- Closes the underside of a thermal cycler's lid, round a heated plate that moves through it.
- Datum, lid shut: plate centre, top of the deck below.
- Plate: 132 x 93 mm, up to 115 °C, travels 12.2 mm down from a rim height of 2 mm. It hangs on springs and needs guiding sideways.
- Gasket: a loop 159 x 121 mm, 4.2 mm wide and 4 mm high. It must be squeezed 1.5 mm on the deck, and pushes back with about 42 N.
- Lid cover: eight boss feet at +9 mm for 3.5 mm screws, at (±127, -80), (±53.5, -80), (±126, 59) and (±39.5, 87) mm.
- Hinge: axis at y = 114, height 3 mm. The fixed knuckle is 114 mm wide with 16 mm radius, and the lid's cable enters its middle through a slot 20 mm wide. Hubs beside it, on 8 mm shafts, have set screws at x = ±70 mm, tightened from behind.
- Latch: a 41 mm hook at the front. It grips a fixed keeper 40 mm wide, which reaches in to y = -106 mm at a height of 12.2 mm. Its 82 mm paddle must stop after 18 degrees, its edge then at +24 mm.
- Housing: its wall ahead of the lid slopes down and back, 28 degrees from upright, and is at y = -103.3 mm level with the deck's top. Under the hinge is its ledge, 14 mm below the deck's top. Both need a gap of 0.5 mm.
- Wiped with ethanol. 1,500 a year.

The plate's edge at 115 °C passes 1.5 mm from this panel. Polycarbonate keeps its shape there better than a PC-ABS blend, and one moulding can include the plate's guides, the gasket's seat and the latch's stop.

The opening is 135 x 96 mm. Six nibs reach 1.1 mm into it and leave the plate 0.4 mm of play on each side. They guide it while touching little of its hot edge. A collar round the opening stiffens the 2.5 mm panel where it is cut away.

A raised frame brings the gasket down to the deck. Its groove is 0.5 mm deep and puts the gasket's back 2.5 mm above the deck, so 4 mm of sponge is squeezed by 1.5 mm. Screw heads sit in 3 mm counterbores, clear of the deck.

At the rear, two lobes of 16.5 mm radius cover the hubs, with slots for the shafts and for a hex key. At the front, the hook has its own opening, and the panel's upper edge stops the paddle.

The part in CadQuery (millimetres):

```python
"""Lid panel, shut, in the whole cycler's coordinates: the brief's datum lies at (0, 42, 191)."""

import math
import cadquery as cq


def sin(a): return math.sin(math.radians(a))


def cos(a): return math.cos(math.radians(a))


def tan(a): return math.tan(math.radians(a))


def both(*spots): return [(s * x, y) for x, y in spots for s in (1, -1)]


LOW = True, True, False
WALL, DRAFT, SEAM = 2.8, 0.6, 0.4
COVE = 1.2
SHUT_OFF = 3
HALF, FRONT, REAR, LEDGE = 141.5, -193.5, 172.5, 177
NOSE_TURN, CORNER_R, CORNER_TURN, FLANK_R = 10.5, 22, 62, 310
SIDE_DRAFT, REAR_DRAFT, EDGE_R = 2.2, 0.55, 6
SKIRT, TOP, REAR_R = 16, 240, (20, 56)
PEAK_Y = -76.5
PEAK_Z = 219.5
BACK_SLOPE = 28
DECK_HALF = 126.5
MID = 42
HINGE_Y, HINGE_Z, KNUCKLE_R, KNUCKLE_HALF, CABLE_HALF = 156, 194, 16, 57, 10
SHAFT_D = 8
HUB_T = 8
CROWN = ((-84, 217, 217), (-60, 221.5, 223.3), (-30, 223.7, 227.8), (10, 224.5, 230.4), (60, 224.5, 231), (120, 224, 230), (180, 222, 227))
PANEL, PANEL_T, LOBE_R, LID_GAP = 194.5, 2.5, 16.5, 0.5
PANEL_SCREWS = both((127, -38), (53.5, -38), (126, 101), (39.5, 129))
CUP_TOP, RAISED = PANEL + 5.5, 193
GASKET = (159, 121, 9)
GASKET_W = 4.2
GASKET_SEAT = 0.5
SCOOP_HALF, SCOOP = 42, ((-55, 213), (-32, 213), (-13, 230))
PIVOT_Y = -63
PIVOT_Z = 214
LATCH_SWING = 18
HOOK_HALF = 20.5
PADDLE_EDGE = (-71, 217.7)
KEEPER_Y = PIVOT_Y - 1
TRAY = (132, 93, 5)
TRAY_GAP = 1.5
CARRIER_HALF = 66


def back_y(z):
    """The housing's wall ahead of the lid, which slopes down and back to its ledge: y at height z."""
    return PEAK_Y + (PEAK_Z - z) * tan(BACK_SLOPE)


def nearest(part, *spots):
    """The edges of the part that pass closest to the spots."""
    edges = part.edges().vals()
    return part.newObject([min(edges, key=lambda e: e.distance(cq.Vertex.makeVertex(*spot))) for spot in spots])


def coved(part, *spots):
    """The part with the run of edges next to each spot rounded, right and left."""
    return nearest(part, *[(s * x, y, z) for x, y, z in spots for s in (1, -1)]).fillet(COVE)


def post(x, y, d, z0, z1, draft=DRAFT):
    """A boss or hole, d across at z0 and wider by its draft at z1."""
    return cq.Solid.makeCone(d / 2, d / 2 + abs(z1 - z0) * tan(draft), abs(z1 - z0), cq.Vector(x, y, z0), cq.Vector(0, 0, z1 - z0))


def slab(w, l, r, z0, z1, draft=DRAFT, at=(0, 0)):
    """A rounded block, w x l at z0 and wider by its draft at z1."""
    base = cq.Workplane("XY", origin=(*at, z0))
    start = cq.Sketch().rect(w, l).vertices().fillet(r)
    if not draft:
        return base.placeSketch(start).extrude(z1 - z0)
    more = abs(z1 - z0) * tan(draft)
    end = cq.Sketch().rect(w + 2 * more, l + 2 * more).vertices().fillet(r + more)
    return base.placeSketch(start, end.moved(cq.Location(cq.Vector(0, 0, z1 - z0)))).loft(ruled=True)


def across(points, half=200, rounds=()):
    """A side outline drawn across the body; rounds: (corner, radius)."""
    prism = cq.Workplane("YZ", origin=(-half, 0, 0)).polyline(points).close().extrude(2 * half)
    for k, r in rounds:
        prism = nearest(prism, (0, *points[k])).fillet(r)
    return prism


def bend(start, r, a0, a1):
    """Middle and end of an arc that turns its heading from a0 to a1."""
    return [(start[0] + r * (sin(a) - sin(a0)), start[1] - r * (cos(a) - cos(a0))) for a in ((a0 + a1) / 2, a1)]


def plan(z, front, half, flank_r, turn, rear, rear_r, grow=0):
    """The body from above: bowed nose, round corner, flank, straight side, rear corner."""
    nose_r = (half - CORNER_R * (sin(turn) - sin(NOSE_TURN)) - flank_r * (1 - sin(turn))) / sin(NOSE_TURN)
    start = ((nose_r + grow) * sin(NOSE_TURN), front + nose_r - (nose_r + grow) * cos(NOSE_TURN))
    corner = bend(start, CORNER_R + grow, NOSE_TURN, turn)
    flank = bend(corner[1], flank_r + grow, turn, 90)
    side = (half + grow, rear - rear_r)
    end = bend(side, rear_r, 90, 180)

    def left(p): return -p[0], p[1]

    return (
        cq.Workplane("XY", origin=(0, 0, z))
        .moveTo(*left(start))
        .threePointArc((0, front - grow), start)
        .threePointArc(*corner)
        .threePointArc(*flank)
        .lineTo(*side)
        .threePointArc(*end)
        .lineTo(*left(end[1]))
        .threePointArc(left(end[0]), left(side))
        .lineTo(*left(flank[1]))
        .threePointArc(left(flank[0]), left(corner[1]))
        .threePointArc(left(corner[0]), left(start))
        .close()
        .val()
    )


def sides(inset):
    """The outer walls that housing and lid cover share."""
    return cq.Solid.makeLoft([plan(z, FRONT, HALF, FLANK_R, CORNER_TURN, REAR + (LEDGE - z) * tan(REAR_DRAFT) - inset, r - inset, (LEDGE - z) * tan(SIDE_DRAFT) - inset) for z, r in zip((SKIRT - 4, TOP), REAR_R)], True)


def scoop(more):
    """The dent in which fingers reach under the paddle."""
    (y0, z0), (y1, z1), (y2, z2) = SCOOP
    back = more * math.tan(math.atan2(z2 - z1, y2 - y1) / 2)
    dent = across([(y0 - 40, z0 - more), (y1 + back, z1 - more), (2 * y2 - y1 + back, 2 * z2 - z1 - more), (y0 - 40, 2 * z2 - z1)], rounds=[(1, 10 + more)])
    return dent.intersect(slab(2 * (SCOOP_HALF + more) - 0.6, 300, 1, z0 - 5, 260, 1))


def cover_body(inset):
    sections = []
    for y, side, middle in CROWN:
        edge = middle + (side - middle - 0.1) * 1.2 - inset
        sections.append(
            cq.Workplane("XZ", origin=(0, y, 0))
            .moveTo(-150, edge)
            .threePointArc((0, middle - inset), (150, edge))
            .lineTo(150, 170)
            .lineTo(-150, 170)
            .close()
            .val()
        )
    crown = cq.Solid.makeLoft(sections)
    body = cq.Workplane(obj=sides(inset)).intersect(cq.Workplane(obj=crown))
    return body.faces(">Z").edges("not <Y").fillet(EDGE_R - inset).cut(scoop(inset))


def swung(y, z, angle):
    """A point of the paddle, turned about its pivot."""
    return PIVOT_Y + (y - PIVOT_Y) * cos(angle) - (z - PIVOT_Z) * sin(angle), PIVOT_Z + (y - PIVOT_Y) * sin(angle) + (z - PIVOT_Z) * cos(angle)


def panel_body(inset):
    ahead, low = (LID_GAP + inset) / cos(BACK_SLOPE), PANEL + inset
    body = across([(back_y(TOP) + ahead, TOP), (back_y(low) + ahead, low), (200, low), (200, TOP)], rounds=[(1, 3.5 - inset)])
    # the lobes beside the knuckle
    r, base = LOBE_R - inset, 0 if inset else PANEL - HINGE_Z
    reach = math.sqrt(r**2 - base**2)
    lobes = (
        cq.Workplane("YZ", origin=(-150, HINGE_Y, HINGE_Z))
        .moveTo(-reach, base)
        .threePointArc((0, -r), (reach, base))
        .lineTo(reach, base + 20)
        .lineTo(-reach, base + 20)
        .close()
        .extrude(300)
    )
    if not inset:
        lobes = lobes.union(cq.Workplane("XY", origin=(0, HINGE_Y, PANEL)).box(300, 3 * LOBE_R, 20, centered=LOW))
        lobes = nearest(lobes, (0, HINGE_Y - LOBE_R, PANEL)).fillet(COVE)
    return body.union(lobes.cut(slab(2 * (KNUCKLE_HALF + 0.3 + inset), 100, 1, PANEL + PANEL_T, LEDGE, SHUT_OFF, (0, HINGE_Y))))


def shaft_slot(more):
    """The hinge shafts' way through the lobes' inner walls."""
    r = SHAFT_D / 2 + 1 + more
    mouth = r + (PANEL + 4 - HINGE_Z + r) * tan(SHUT_OFF)
    return across([(HINGE_Y - mouth, PANEL + 4), (HINGE_Y - r, HINGE_Z - r), (HINGE_Y + r, HINGE_Z - r), (HINGE_Y + mouth, PANEL + 4)], CARRIER_HALF)


def key_slots():
    """A hex key's way through the lobes to the hubs' set screws."""
    return [slab(4, 14, 1, LEDGE, PANEL + 4, 1, (s * (CARRIER_HALF + HUB_T / 2), HINGE_Y + LOBE_R)) for s in (1, -1)]


def make_lid_panel():
    w, l = TRAY[0] + 2 * TRAY_GAP, TRAY[1] + 2 * TRAY_GAP
    hollow = panel_body(PANEL_T).intersect(
        slab(270, 400, 43.5, PANEL + PANEL_T, LEDGE, -DRAFT, (0, REAR - 206)).union(slab(400, 500, 1, PANEL + PANEL_T, 260, 0))
    )
    panel = (
        panel_body(0)
        .cut(coved(hollow, *[(x, HINGE_Y, HINGE_Z - LOBE_R) for x in (KNUCKLE_HALF, DECK_HALF - 5)]))
        .cut(slab(400, 200, 1, PANEL + PANEL_T, 260, 0, (0, 200)))
        .intersect(cover_body(WALL + SEAM).union(slab(2 * SCOOP_HALF + 8, 80, 0.2, PANEL, PANEL + 20.9, 0, (0, SCOOP[2][0] - 40))))
        .union(slab(GASKET[0] + 4, GASKET[1] + 4, GASKET[2] + 2, RAISED, PANEL + 1, 20, (0, MID)))
        .union(slab(w + 4, l + 4, 7, PANEL + 5, PANEL + 1, at=(0, MID)))
    )
    panel = nearest(panel, (w / 2 + 2, MID, PANEL + PANEL_T)).fillet(COVE)
    panel = panel.cut(slab(w, l, 5, RAISED, PANEL + 8, at=(0, MID)))
    for x, y in both((39, -l / 2), (39, l / 2), (w / 2, 0)):  # nibs guide the heated plate
        panel = panel.union(cq.Workplane("XY", origin=(x, MID + y, RAISED)).box(*((6, 2.2) if y else (2.2, 6)), 3, centered=LOW))
    seat_w, seat_l, seat_r = GASKET[0] + 0.6, GASKET[1] + 0.6, GASKET[2] + 0.3
    band = GASKET_W + 0.6
    panel = panel.cut(
        slab(seat_w, seat_l, seat_r, RAISED, RAISED + GASKET_SEAT, 0, (0, MID))
        .cut(slab(seat_w - 2 * band, seat_l - 2 * band, seat_r - band, RAISED, RAISED + GASKET_SEAT, 0, (0, MID)))
    )
    for x, y in PANEL_SCREWS:
        panel = panel.union(cq.Workplane(obj=post(x, y, 11, CUP_TOP, PANEL + 1)))
    underside = cq.Workplane(cq.Plane((0, 0, PANEL), (1, 0, 0), (0, 0, -1)))
    panel = panel.copyWorkplane(underside).pushPoints([(x, -y) for x, y in PANEL_SCREWS]).cboreHole(2 * 1.9, 2 * 3.6, 3, 8)
    knuckle = cq.Workplane("XY", origin=(0, HINGE_Y + 13, LEDGE))  # clears the knuckle and, in a deeper notch, the lid's cable
    panel = panel.cut(knuckle.box(2 * KNUCKLE_HALF + 0.6, 2 * (KNUCKLE_R + 13.7), 30, centered=LOW, combine=False))
    panel = panel.cut(knuckle.box(2 * CABLE_HALF, 2 * (KNUCKLE_R + 17), 30, centered=LOW, combine=False))
    for slot in (shaft_slot(0), *key_slots()):
        panel = panel.cut(slot)
    panel = panel.cut(slab(2 * HOOK_HALF + 1, 20, 1, PANEL + PANEL_T + 0.2, TOP, at=(0, PEAK_Y + 6)))
    panel = panel.cut(slab(2 * HOOK_HALF + 0.6, 20, 1, PANEL, TOP, at=(0, KEEPER_Y + 0.8 - 10)))  # passes the keeper
    # stops the paddle
    panel = panel.cut(cq.Workplane("XY", origin=(0, PEAK_Y, swung(*PADDLE_EDGE, LATCH_SWING)[1])).box(2 * SCOOP_HALF + 8, 30, 20, centered=LOW))
    for x in (-85, 85):  # shallow grips
        wall = cq.Plane((x, back_y(209) + LID_GAP / cos(BACK_SLOPE), 209), (1, 0, 0), (0, -cos(BACK_SLOPE), -sin(BACK_SLOPE)))
        panel = panel.cut(cq.Workplane(wall).slot2D(60 + 2 * 2, 8 + 2 * 2).workplane(offset=-1).slot2D(60, 8).loft())
    return panel


result = make_lid_panel()
```
